Each front door of a toy SUV carries a door mirror, which is there for looks and gets knocked in play. It mounts in a 2.5 mm square hole whose centre is the datum, on a flat pad about 5.4 mm square on the door's outer face. The roof's side swings past during the car's change of shape, about 3 mm inboard of that face and from 5.1 mm above the hole's centre upward. Over both mirrors the car may be 130 mm wide, and the pads' faces are 98.8 mm apart. With one on each side, 400,000 are needed a year.

Left and right mirrors would normally be two pieces. If the piece is the same front and back, one turned half round serves the other door, and a single mould makes all 400,000. So it is symmetrical about its middle plane, 3.6 mm thick, and the mould parts there.

A 2.4 mm square peg, 2.6 mm long, sits in the hole with 0.1 mm of play for glue. Being square, it sets the mirror upright. A short foot rises from the peg to a head 8.4 mm wide and 7.2 mm high.

The head reaches 7.4 mm out, so the car is 113.6 mm wide over both mirrors. On the inner side it overhangs the pad by 1 mm, which leaves about 2 mm to the moving roof. ABS takes the knocks at this thickness, and the head's outer corners are rounded by 1 mm.

The part in CadQuery (millimetres):

```python
"""Mirror. About its peg; the same piece serves both sides."""

import cadquery as cq

stem = (
    cq.Sketch()
    .polygon([(0, -2), (3, -2), (4, 9), (0, 9), (0, -2)])
    .vertices("<Y and (not <X)")
    .fillet(1)
    .reset()
)

# the underside of the head runs on through the stem
head = (
    cq.Sketch()
    .polygon([(0.5, 4.6), (7.4, 4.6), (7.4, 11.8), (-1, 11.8), (-1, 5.2), (0.5, 4.6)])
    .vertices(">X or >Y")
    .fillet(1)
    .reset()
)

glass = cq.Workplane("XZ").placeSketch(head).extrude(1.8, both=True, taper=5)
glass = glass.union(cq.Workplane("XZ").placeSketch(stem).extrude(1.8, both=True, taper=5))

peg = cq.Workplane("XY").box(3.1, 2.4, 2.4).translate((-1.05, 0, 0))

result = glass.union(peg)
```
